We need an insulating piece for each end of a wound stator, the same at both ends: 16,000 a year.

Datum is the end face of the lamination pack, on its axis. The pack has a 46 mm bore and twelve teeth 6.5 mm wide. Its slots run from 24.6 to 36.5 mm radius, with 2.4 mm mouths. A liner of 0.25 mm film in each slot runs on 3 mm past the pack's face, through the piece. Three 2.5 mm holes at 37.4 mm radius, at 90°, 210° and 330°, can locate the piece.

A needle winds 120 turns round each tooth, between radii 26.2 and 35.2 mm. The coil heads rise to 6.5 mm at the inside and 8.9 mm at the outside, and must not slide off. At one end, four connection pins are pressed in at 37.4 mm radius, in line with teeth. Their feet are 1.2 mm thick and 3.5 mm long.

The front one enters an 80 mm bore and has 11 mm of height. The rear one stands inside a cover of 79.2 mm bore. The winding runs on a 565 V bus and may reach 140 °C.

Wire tension, 140 °C and thin walls point to PPS-GF40, injection moulded and parted at the face on the pack.

A 3 mm floor keeps the copper away from the steel. Over each tooth it rises to a bevelled cap 4 mm high, which the wire bends round. An inner fence 8 mm high holds the 6.5 mm coil heads, and slits in it let the needle pass. Outside, twelve posts 9 mm high stop the taller turns, with an 8 mm collar behind them. Each cap runs out to 37.5 mm radius, into its post and the collar. If it stopped just past the coil, at 35.5 mm, it would end 0.1 mm short of its post, and leave the mould a steel blade 0.1 mm thin and 1 mm high that would soon break.

Each post has a 1.19 mm hole, 3.8 mm deep, so a pin can go at any tooth. Only four are used, but one mould then serves both ends. Three tapered pegs, 2.35 mm at the root, locate the ring in the pack. Its 78.8 mm outside diameter clears the 80 mm bore by 0.6 mm all round, and the rear cover by 0.2 mm.

The part in CadQuery (millimetres):

```python
"""End insulator. Lies on the pack with z = 0: a fence and a collar keep the coil heads in, and each tooth has a post for a pin."""

import math
import cadquery as cq

STATOR_ID = 46
TEETH, TOOTH_W = 12, 6.5
TOOTH_STEP = 360 / TEETH
SLOT_TOP, SLOT_FLOOR, SLOT_MOUTH, SLOT_R = 24.6, 36.5, 2.4, 1
PIN_R = 37.4
PEG_D = 2.35
PEG_L = 2
INSULATOR_OD, INSULATOR_T, INSULATOR_PLAY = 78.8, 3, 0.1  # with the liner's end, 3.3 of creepage to the pack's face
CAP_H, FENCE_H, FENCE_T, COLLAR_H, COLLAR_T, POST_D = 4, 8, 1.2, 9, 1.4, 3.6
PIN_D = 1.2
PIN_SUNK = 3.5
PIN_FIT = 0.01
COIL_IN = 26.2
COIL_OUT = 35.2


def slope(degrees):
    return math.tan(math.radians(degrees))


def polar(radius, degrees):
    return radius * math.cos(math.radians(degrees)), radius * math.sin(math.radians(degrees))


THIRDS = (90, 210, 330)
PEGS = [polar(PIN_R, a) for a in THIRDS]


def cone(d, height, draft):
    """A boss or core pin, d across at z = 0, that narrows by its draft toward z = height."""
    length = abs(height)
    return cq.Solid.makeCone(d / 2, d / 2 - length * slope(draft), length, dir=cq.Vector(0, 0, height))


def slot_half(radius, grown=0.0):
    """Half a slot's width, that far out along its middle."""
    return radius * slope(TOOTH_STEP / 2) - (TOOTH_W / 2 - grown) / math.cos(math.radians(TOOTH_STEP / 2))


def slot_room(height, grown=0.0):
    top, floor = SLOT_TOP - grown, SLOT_FLOOR + grown
    return (
        cq.Workplane("XY")
        .polyline([(top, -slot_half(top, grown)), (floor, -slot_half(floor, grown)), (floor, slot_half(floor, grown)), (top, slot_half(top, grown))])
        .close()
        .extrude(height)
        .edges("|Z and <X").fillet(0.3)
        .edges("|Z and >X").fillet(SLOT_R)
    )


SLOT_ANGLES = [(k + 0.5) * TOOTH_STEP for k in range(TEETH)]

bore, rim = STATOR_ID / 2 + 0.2, INSULATOR_OD / 2
fence, collar, lean = bore + FENCE_T, PIN_R + COLLAR_T, 0.1
insulator = (
    cq.Workplane("XZ")
    .polyline([
        (bore, 0), (rim, 0), (rim - 0.05, INSULATOR_T), (collar, INSULATOR_T), (collar - lean, COLLAR_H - 1), (PIN_R + lean, COLLAR_H - 1), (PIN_R, INSULATOR_T),
        (fence, INSULATOR_T), (fence - lean, FENCE_H), (bore + lean, FENCE_H),
    ])
    .close()
    .revolve(360, (0, 0, 0), (0, 1, 0))
)

slot = slot_room(INSULATOR_T, INSULATOR_PLAY)
gap, cap = SLOT_MOUTH / 2 + INSULATOR_PLAY, TOOTH_W / 2 - 2 * INSULATOR_PLAY
needle_way = (
    cq.Workplane("YZ", origin=(bore - 1, 0, 0))
    .polyline([(-gap, 0), (gap, 0), (gap + 0.4, FENCE_H), (-gap - 0.4, FENCE_H)])
    .close()
    .extrude(3)
)
tooth_cap = (
    cq.Workplane("YZ", origin=(COIL_IN - 0.4, 0, 0))
    .polyline([(-cap, INSULATOR_T), (cap, INSULATOR_T), (cap - 1, CAP_H), (1 - cap, CAP_H)])
    .close()
    .extrude(COIL_OUT - COIL_IN + 2.7)  # on into the post and the collar, so that the mould needs no thin blade between
)
for angle in SLOT_ANGLES:
    insulator = insulator.cut(slot.rotate((0, 0, 0), (0, 0, 1), angle))
    insulator = insulator.cut(needle_way.rotate((0, 0, 0), (0, 0, 1), angle))
    insulator = insulator.union(tooth_cap.rotate((0, 0, 0), (0, 0, 1), angle - TOOTH_STEP / 2))

post = cone(POST_D, COLLAR_H - INSULATOR_T, 1)
posts = (
    cq.Workplane("XY", origin=(0, 0, INSULATOR_T))
    .polarArray(PIN_R, 0, 360, TEETH)
    .eachpoint(lambda loc: post.moved(loc), True)
)
insulator = (
    insulator.union(posts)
    .copyWorkplane(cq.Workplane("XY", origin=(0, 0, COLLAR_H)))
    .polarArray(PIN_R, 0, 360, TEETH)
    .hole(PIN_D - PIN_FIT, PIN_SUNK + 0.3)
)

peg = cone(PEG_D, -PEG_L, 2)
pegs = cq.Workplane("XY").pushPoints(PEGS).eachpoint(lambda loc: peg.moved(loc), True)

result = insulator.union(pegs)
```
